The nose of our floor cleaning robot needs a removable panel for its sensors. It fills an opening in the front cover from 463.5 to 899.5 mm above the floor, 583.5 wide below and 555.5 above. The face there is an arc of 420 radius, with corners of 75 radius in the last 20 to 23 mm at each side, leaning back 3 degrees. M3 screws go into lugs on the middle line at heights 475 and 888, and along the face at ±300, height 488, and ±284, height 871. A laser scanner, 109 in diameter, stands on the frame from 762 to 843 on a 4 mm bracket, its axis 63 behind the face. It needs a wide view ahead and stays put when the panel comes off. Behind it a niche on the same bracket closes the way into the machine, and presses a soft foam seal, 14 wide and squeezed from 8 to 5.5, on the panel's back. The panel also carries a light strip 526 x 15 at 703, two sonar tubes of 21 mm at 630, 34 apart, with M3 inserts 76 apart, and a camera housing 97 x 41 at 551 that looks 16 degrees down. Knocks and splashes are normal. 200 a year.

A panel this large, with a deep recess, would need a costly injection tool for 200 a year. It is vacuum-formed from ABS with a 4 mm wall at the face, routed, drilled in a jig and painted. The model draws 4 mm everywhere, but forming thins the recess: its section is about 280 mm long over a mouth of 100, so its wall averages about 1.4 mm. Nothing is fastened there, yet it is the panel's weak spot for knocks, and a plug must push the hot sheet in so that the back corners don't thin further. The form must stand behind the panel and set its back, so that the seal is still squeezed to 5.5 mm. With a form in front, a wall of 1.4 instead of 4 would widen that gap by 2.6 to 8.1, and the 8 mm foam would no longer touch.

The scanner looks out of a wide recess, about 100 mm deep in the middle. Its roof and floor have 1.5 degrees of draft and the panel's turned-in sides 3, so it leaves the form straight ahead. In the recess's back a window of 150 x 90 lets the panel pull off over the scanner and its bracket, with 2 mm to spare below and 3 above. The scanner's aim is never disturbed. Behind the window, the niche and its seal shield the machine from splashes.

Below the camera the face sinks by up to 8 mm in a smooth ramp, which frees the downward view. The turned-in sides stiffen the edges. The outline leaves gaps of 1.5 mm above and below. At the sides the rear edges pass the opening with 0.75 mm to spare; once the panel is home, the draft leaves about 2 to 3 at the cover's wall.

The model, in CadQuery:

```python
"""Sensor panel, in its place on the robot: z is the height above the floor, x = 0 the middle line, and ahead is -y. At the scanner's height the middle of the face lies at y = -408."""

from functools import cache
from itertools import accumulate
from math import acos, copysign, cos, hypot, pi, radians, sin, sqrt, tan
import cadquery as cq
from cadquery import Vector

SIDES = (-1, 1)
WALL = 4
PLUMB_Z = 155
TOP_Z = 1020
NOSE_Y, NOSE_LEAN, NOSE_R, CORNER_R = -450, 3, 420, 75
HALF, SIDE_LEAN, SIDE_DRAFT = 319, 2, 3
SEAM_FRONT, SEAM_REAR, SEAM_LAND = -190, 250, 45  # seams of the side panels
BACK_Y = 435
BACK_LEAN = 3
BACK_R = 85
RIM, RIM_RUN, RIM_Z, RIM_R, SHOULDER_Z = (28, 17), 30, 177, 70, 1004
RIM_FROM = (0.25, 0.85)  # where on the front corner the rim starts, at the floor and at the top
GRIP_AT, GRIP_W, GRIP_Z, GRIP_DEEP = 222, 98, 980, 11
PANEL_Z, PANEL_TOP, PANEL_W, PANEL_TOP_W, PANEL_R, PANEL_BACK = 465, 898, 582, 554, 26, -260  # y at which its returns end
SCOOP_Z, SCOOP_H, SCOOP_Y, SCOOP_DRAFT, SCOOP_ZONE = 803, 100, -314, 1.5, 80  # roof and floor of the recess have draft
NICHE_Y, NICHE_W, NICHE_RUN = -308, 200, 40  # the recess rolls in toward its window
WINDOW_Z = 801
WINDOW_W = 150
WINDOW_H = 90
WINDOW_R = 12
RAMP_Z, RAMP_W, RAMP_DEEP = 486, 108, 10
LAMP_Z = 703
LAMP_W = 526
LAMP_H = 15
SONAR_EYE = 17
SONAR_SCREW = 38
SONARS = ((0, 630), (-224, 306), (224, 306))  # along the plan, and height
CAMERA_Z = (306, 551)
CAMERA_H = (35, 41)
CAMERA_W = 97
PANEL_SCREWS = ((0, 475), (0, 888), (-300, 488), (300, 488), (-284, 871), (284, 871))  # along the plan, and height
INSERT_D = 4


def ease(t):
    return (1 - cos(pi * min(max(t, 0), 1))) / 2


def beyond(du, dv, r):
    """How far a place lies outside a corner of radius r, from its distances past the corner's two sides."""
    du, dv = du + r, dv + r
    return hypot(max(du, 0), max(dv, 0)) + min(max(du, dv), 0) - r


def steps(first, *spans):
    """first, then n even steps to the next value, and so on."""
    values = [first]
    for n, end in zip(spans[::2], spans[1::2]):
        values += [values[-1] + (end - values[-1]) * (k + 1) / n for k in range(n)]
    return values


def both(values):
    return [-v for v in values[:0:-1]] + values


def upright(z):
    """The height by which the skin leans: the skirt hangs plumb."""
    return z if z > PLUMB_Z + 15 else PLUMB_Z + max(z - PLUMB_Z + 15, 0) ** 2 / 60


def nose_y(z):
    return NOSE_Y + upright(z) * tan(radians(NOSE_LEAN))


def rim_out(z):
    return RIM[0] + (RIM[1] - RIM[0]) * upright(z) / TOP_Z


def back_y(z):
    return BACK_Y - z * tan(radians(BACK_LEAN))


@cache
def legs(z):
    """Half of the plan at height z as (length, turn): nose, corner, two lands, crown, two lands, corner, back."""
    side, half = radians(90 - SIDE_DRAFT), HALF - upright(z) * tan(radians(SIDE_LEAN))
    centre = nose_y(z) + NOSE_R
    turn = side - acos((half * sin(side) - (SEAM_FRONT - centre) * cos(side) - CORNER_R) / (NOSE_R - CORNER_R))
    front = (SEAM_FRONT - centre + (NOSE_R - CORNER_R) * cos(turn) + CORNER_R * cos(side)) / sin(side)
    crown = ((SEAM_REAR - SEAM_FRONT) / 2 - SEAM_LAND * sin(side)) / cos(side) * (pi - 2 * side)
    rear = (back_y(z) - BACK_R * (1 - cos(side)) - SEAM_REAR) / sin(side)
    return [(NOSE_R * turn, turn), (CORNER_R * (side - turn), side - turn), (front, 0), (SEAM_LAND, 0), (crown, pi - 2 * side),
            (SEAM_LAND, 0), (rear, 0), (BACK_R * side, side), (half - rear * cos(side) - BACK_R * sin(side), 0)]


@cache
def marks(z):
    return list(accumulate(length for length, _ in legs(z)))


def plan(s, z):
    """The place s along the plan from the middle of the nose, and the heading there."""
    x, y, heading = 0, nose_y(z), 0
    for length, turn in legs(z):
        run = min(s, length)
        part = turn * run / length
        chord = 2 * length / turn * sin(part / 2) if turn else run
        x, y, heading, s = x + chord * cos(heading + part / 2), y + chord * sin(heading + part / 2), heading + part, s - run
    return x, y, heading


def relief(s, z):
    """How far the skin stands out of the plan: the rim with its shoulder, the finger grips, and the rolled top edge."""
    nose, corner, *_, rear, back, _ = marks(z)
    start = nose + (corner - nose) * (RIM_FROM[0] + (RIM_FROM[1] - RIM_FROM[0]) * z / TOP_Z)
    rim = ease(beyond(s - start, RIM_Z - z, RIM_R) / RIM_RUN) * ease((SHOULDER_Z - z) / RIM_RUN)
    grip = ease(-beyond(abs(s - GRIP_AT) - GRIP_W / 2, GRIP_Z - z, 22) / 18)
    return (rim_out(z) * rim - 2.5 * ease((z - TOP_Z + 12) / 20)) * ease((back - s) / (back - rear)) - GRIP_DEEP * grip


def raised(s, z, out):
    x, y, heading = plan(abs(s), z)
    return Vector(copysign(x + out * sin(heading), s), y - out * cos(heading), z)


def skin(s, z):
    return raised(s, z, relief(abs(s), z))


def rounded(corners, v):
    """The place v along a polygon whose corners are blended; v = k lies in the blend of corner k."""
    k = min(max(round(v), 1), len(corners) - 2)
    t = v - k + 0.5
    return (corners[k - 1] + corners[k]) * ((1 - t) ** 2 / 2) + corners[k] * (2 * t * (1 - t)) + (corners[k] + corners[k + 1]) * (t * t / 2)


def panel_half(z):
    return (PANEL_W + (PANEL_TOP_W - PANEL_W) * (z - PANEL_Z) / (PANEL_TOP - PANEL_Z)) / 2


def panel_point(f, z, out=0):
    """The plan, turned in at both sides to form the panel's returns."""
    p = raised(f * (marks(z)[2] - 40), z, out)
    over = abs(p.x) - panel_half(z) - (p.y - PANEL_BACK) * tan(radians(SIDE_DRAFT))
    return p - Vector(copysign(over if over > 3 else max(over + 3, 0) ** 2 / 12, f), 0, 0)


def panel_skin(f, v):
    """The sensor panel, with the ramp under the tilted camera and the lidar's recess; v is the height outside the recess."""
    if abs(v - SCOOP_Z) >= SCOOP_ZONE:
        ramp = ease((v - RAMP_Z) / 60) * ease((CAMERA_Z[1] + 20 - v) / 28) * ease((RAMP_W / 2 - abs(panel_point(f, v).x)) / 17)
        return panel_point(f, v, -RAMP_DEEP * ramp)
    x, y, _ = panel_point(f, SCOOP_Z).toTuple()
    niche, deep = ease((NICHE_W / 2 - abs(x)) / NICHE_RUN), SCOOP_Y - y
    deep = (deep if deep > 8 else max(deep + 8, 0) ** 2 / 32) + (NICHE_Y - SCOOP_Y) * niche
    lip = Vector(SCOOP_H / 2 + 4 * (1 - ease(deep / 76)) - 22 * ease((abs(x) - 205) / 80), 0)
    root = Vector(lip.x - deep * tan(radians(SCOOP_DRAFT)) - 24 * (1 - ease(deep / 76)), deep)
    wall, back = lip - root, root.x * (0.2 + 0.25 * niche)
    corners = [Vector(-back, deep), Vector(back, deep), root, root + wall * (0.5 - 0.25 * niche),
               lip - wall * (20 / (wall.Length + 22 * (1 - ease(deep / 110)))), lip, lip + Vector(20, 0), Vector(2 * SCOOP_ZONE - lip.x - 20, 0)]
    high, sunk, _ = rounded(corners, 0.5 + 6 * abs(v - SCOOP_Z) / SCOOP_ZONE).toTuple()
    z = SCOOP_Z + copysign(high, v - SCOOP_Z)
    return panel_point(f, z) + Vector(0, sunk, 0)


def normal(surface, u, v):
    return (surface(u + 1e-4, v) - surface(u - 1e-4, v)).cross(surface(u, v + 1e-3) - surface(u, v - 1e-3)).normalized()


def row(surface, us, v, depth, level=None, patches=1):
    """One section of a surface, depth under it, as splines that meet tangent; an end section is kept at a level."""
    def point(u):
        p = surface(u, v) - normal(surface, u, v) * depth
        return p if level is None else Vector(p.x, p.y, level)
    half = (len(us) - 1) / 2
    ends = [round(half + half * (2 * k / patches - 1)) for k in range(patches + 1)]
    spans = [us[a:b + 1] for a, b in zip(ends, ends[1:])]
    step = (us[-1] - us[0]) / 4000
    return [cq.Edge.makeSpline([point(u) for u in span],
                               tangents=[(point(u + step) - point(u - step)) * (1 / (2 * step)) for u in (span[0], span[-1])],
                               parameters=[u - span[0] for u in span], scale=False) for span in spans]


def sheet_loft(surface, us, zs, outer=0, inner=WALL, patches=1):
    """The wall between two depths under a surface."""
    sections = []
    for z in zs:
        a, b = (row(surface, us, z, depth, z if z in (zs[0], zs[-1]) else None, patches) for depth in (outer, inner))
        sections.append(cq.Wire.assembleEdges([*a, cq.Edge.makeLine(a[-1].endPoint(), b[-1].endPoint()),
                                               *b[::-1], cq.Edge.makeLine(b[0].startPoint(), a[0].startPoint())]))
    return cq.Solid.makeLoft(sections)


PANEL_ROWS = both(steps(0, 3, 0.065, 15, 0.25, 2, 0.3, 5, 0.54, 8, 0.74, 12, 0.9, 3, 1)), steps(PANEL_Z - 25, 20, 580, 9, SCOOP_Z - SCOOP_ZONE, 36, SCOOP_Z + SCOOP_ZONE, 6, PANEL_TOP + 25)


def seat(s, z):
    """The tangent plane of the skin: z points out, y up."""
    out = normal(skin, s, z)
    return cq.Plane(skin(s, z), xDir=Vector(0, 0, 1).cross(out), normal=out)


def on(plane, x=0, y=0, z=0):
    return cq.Location(plane) * cq.Location(Vector(x, y, z))


def sag(x, r=NOSE_R):
    return r - sqrt(r * r - x * x)


def drill(body, holes):
    """Cuts (place, diameter) holes through a cover's wall."""
    for place, d in holes:
        body = body.cut(cq.Workplane(obj=cq.Solid.makeCylinder(d / 2, WALL + 8, Vector(0, 0, -WALL - 5)).moved(place)))
    return body


def panel_corners():
    """The centres of the panel's round corners, and the ways that they face."""
    return [((k * (panel_half(z) - PANEL_R + 0.3), z), (k, j)) for j, z in ((-1, PANEL_Z + PANEL_R - 0.3), (1, PANEL_TOP - PANEL_R + 0.3)) for k in SIDES]


def window(x, z, w, h, r):
    """The cutter of a rounded window."""
    return cq.Workplane("XZ", origin=(x, 0, z)).rect(w, h).extrude(600).edges("|Y").fillet(r)


def sonar_holes(s, z):
    return [(on(seat(s, z), k * x, 0, -sag(x)), d) for k in SIDES for x, d in ((SONAR_EYE, 22), (SONAR_SCREW, INSERT_D))]


def panel_holes():
    return [*sonar_holes(*SONARS[0]), *[(on(seat(s, z)), 3.4) for s, z in PANEL_SCREWS]]


panel = cq.Workplane(obj=sheet_loft(panel_skin, *PANEL_ROWS, patches=5))
panel = panel.intersect(
    cq.Workplane("XY", origin=(0, PANEL_BACK - 200, PANEL_Z))
    .box(800, 400, PANEL_TOP - PANEL_Z, centered=(True, True, False))
)

panel = (
    panel
    .cut(window(0, CAMERA_Z[1], CAMERA_W + 1, CAMERA_H[1] + 1, 5))
    .cut(window(0, LAMP_Z, LAMP_W + 1, LAMP_H + 0.6, 4.5))
    # The panel pulls off over the lidar, which stands on the frame.
    .cut(window(0, WINDOW_Z, WINDOW_W, WINDOW_H, WINDOW_R))
)

corner_rounds = (
    cq.Workplane("XZ")
    .pushPoints([centre for centre, _ in panel_corners()])
    .circle(PANEL_R)
    .extrude(600)
)
corner_cutters = (
    cq.Workplane("XZ")
    .pushPoints([(x + k * PANEL_R, z + j * PANEL_R) for (x, z), (k, j) in panel_corners()])
    .rect(2 * PANEL_R, 2 * PANEL_R)
    .extrude(600)
    .cut(corner_rounds)
)
panel = panel.cut(corner_cutters)

result = drill(panel, panel_holes())
```
